- Datum: centre of the seat, z up, x along the contacts.
- Seat: a flat metal pad of 18 x 16.5 with corners of 1.5; M2 threads at (-6.6, 5.9) and (6.6, -5.9). The screws are 5 long, take spring washers 4.4 across and should reach about 3 into the pad.
- In its middle is a lead hole of 6.8, lined by a grommet of 5 bore up to the seat.
- Seal: O-ring 7.5 x 1.5.
- Contacts: two, pressed in from below after crimping. Barrel 1.8 x 2.2, root 1.4 x 1.6, 5.9 above the barrel.
- Plug: needs an opening of 7.3 x 6.3, must fit one way only; its screws take the two free corners.
- Job: brings 24 V, 0.27 A to a motor's holding brake, sealed to IP67. Height up to 11. 20,000 a year.

The grommet sets the pitch. Two barrels of 1.8 at a pitch of 3 span 4.8, just under its free bore of 5. They stop at the roof of the seal's pocket, 1.2 up, and their roots grip holes of 1.35.

The pocket is a plain round of 10.6, which holds the O-ring from outside and squeezes it by 20%. It stays 2.4 inside the screw holes, so those need no seal.

The base covers the pad and is 3.4 high. At two opposite corners it is cut down to ears of 1.6, so a 5 mm screw with its washer reaches 2.9 into the pad. The other two corners keep their height for the plug's screws, in blind holes of 1.8.

The shroud rises to 8.7 and the pins end at 7.1, inside it. A rib off centre keys the plug. Glass-filled, flame-retardant PBT is moulded in one shot. A shallow moat surrounds the shroud.

The model, in CadQuery:

```python
"""Brake socket."""

import math

import cadquery as cq

M2_CLEAR = 2.3
SHELL_DRAFT = 0.6
MOULD_DRAFT = 1
SOCKET_GASKET_T = 1.5
SQUEEZE = 0.2
SEAL_POCKET_DEPTH = SOCKET_GASKET_T * (1 - SQUEEZE)
BRAKE_SEAL_POCKET_D = 10.6
POCKET_W = 7
PAD_L = 18
PAD_W = 16.5
PAD_R = 1.5
TOWER_WALL = 0.85
PLUG_HOLE_D = 1.8
CONTACT_PITCH, CONTACT_FLOOR = 3, 3.2
BRAKE_SOCKET_H, BRAKE_EAR_T, BRAKE_NOTCH_D = 3.4, 1.6, 5
BRAKE_SCREW_X, BRAKE_SCREW_Y = 6.6, 5.9
BRAKE_SCREWS = [(-BRAKE_SCREW_X, BRAKE_SCREW_Y), (BRAKE_SCREW_X, -BRAKE_SCREW_Y)]
BRAKE_TOWER = (9, 8, 5.9, 1.3)
BRAKE_MOAT_L, BRAKE_MOAT_W, BRAKE_MOAT_CUT, BRAKE_MOAT_DEPTH = 12.4, 11.4, 2.6, 0.6
BRAKE_PANEL_L, BRAKE_PANEL_W, BRAKE_PANEL_DEPTH, BRAKE_PANEL_AT = 6.4, 1.7, 0.2, (-7.5, -0.4)
BRAKE_CONTACT_XS = [-CONTACT_PITCH / 2, CONTACT_PITCH / 2]
POWER_CONTACT = (1.2, 5.9, 1.4, 1.8, 1)
ROOT_PRESS = 0.05


def rounded(length, width, radius):
    return cq.Sketch().rect(length, width).vertices().fillet(radius).reset()


def notches():
    """Pockets round screw heads, open to one side, to the next side and the corner between them too."""
    r = BRAKE_NOTCH_D / 2
    pocket = (
        cq.Workplane("XY", origin=(*BRAKE_SCREWS[0], BRAKE_EAR_T))
        .moveTo(-POCKET_W, -r)
        .lineTo(0, -r)
        .tangentArcPoint((r, 0), relative=False)
        .lineTo(r, POCKET_W)
        .lineTo(-POCKET_W, POCKET_W)
        .close()
        .extrude(BRAKE_SOCKET_H)
    )
    return pocket.union(pocket.rotate((0, 0, 0), (0, 0, 1), 180))


def tower(size, foot, key_x):
    """The shroud round the contacts, with a rib inside that keys the plug."""
    length, width, height, radius = size
    top = foot + height
    shroud = (
        cq.Workplane("XY", origin=(0, 0, foot))
        .placeSketch(rounded(length, width, radius))
        .extrude(height, taper=SHELL_DRAFT)
        .faces(">Z")
        .edges()
        .chamfer(0.25)
    )

    def section(z):
        inset = (top - z) * math.tan(math.radians(SHELL_DRAFT))
        wall = TOWER_WALL + inset
        return (
            rounded(length - 2 * wall, width - 2 * wall, radius / 2 - inset)
            .push([(key_x, width / 2 - TOWER_WALL)])
            .rect(1 + 2 * inset, 1.4 + 2 * inset, mode="s")
            .reset()
            .moved(cq.Location((0, 0, z)))
        )

    mouth = cq.Workplane("XY").placeSketch(section(CONTACT_FLOOR), section(top)).loft(ruled=True)
    return shroud, mouth


shroud, mouth = tower(BRAKE_TOWER, BRAKE_SOCKET_H - BRAKE_MOAT_DEPTH, CONTACT_PITCH / 2)
top_plane = cq.Workplane("XY", origin=(0, 0, BRAKE_SOCKET_H))

socket = cq.Workplane("XY").placeSketch(rounded(PAD_L, PAD_W, PAD_R)).extrude(BRAKE_SOCKET_H, taper=MOULD_DRAFT)
moat = top_plane.placeSketch(
    cq.Sketch().rect(BRAKE_MOAT_L, BRAKE_MOAT_W).vertices().chamfer(BRAKE_MOAT_CUT).reset()
).extrude(-BRAKE_MOAT_DEPTH)
socket = socket.cut(moat).union(shroud).cut(mouth).cut(notches())

screw_holes = cq.Workplane("XY").pushPoints(BRAKE_SCREWS).circle(M2_CLEAR / 2).extrude(BRAKE_SOCKET_H)
plug_holes = (
    cq.Workplane("XY", origin=(0, 0, BRAKE_SOCKET_H))
    .pushPoints([(x, -y) for x, y in BRAKE_SCREWS])
    .circle(PLUG_HOLE_D / 2)
    .extrude(-(BRAKE_SOCKET_H - 0.8))
)
seal_pocket = cq.Workplane("XY").circle(BRAKE_SEAL_POCKET_D / 2).extrude(SEAL_POCKET_DEPTH)  # for the O-ring
contact_holes = (
    cq.Workplane("XY")
    .pushPoints([(x, 0) for x in BRAKE_CONTACT_XS])
    .circle((POWER_CONTACT[2] - ROOT_PRESS) / 2)
    .extrude(CONTACT_FLOOR)
)
panel = cq.Workplane("XY", origin=(*BRAKE_PANEL_AT, BRAKE_SOCKET_H)).box(
    BRAKE_PANEL_W, BRAKE_PANEL_L, 2 * BRAKE_PANEL_DEPTH
)

result = socket.cut(screw_holes).cut(plug_holes).cut(seal_pocket).cut(contact_holes).cut(panel)
```
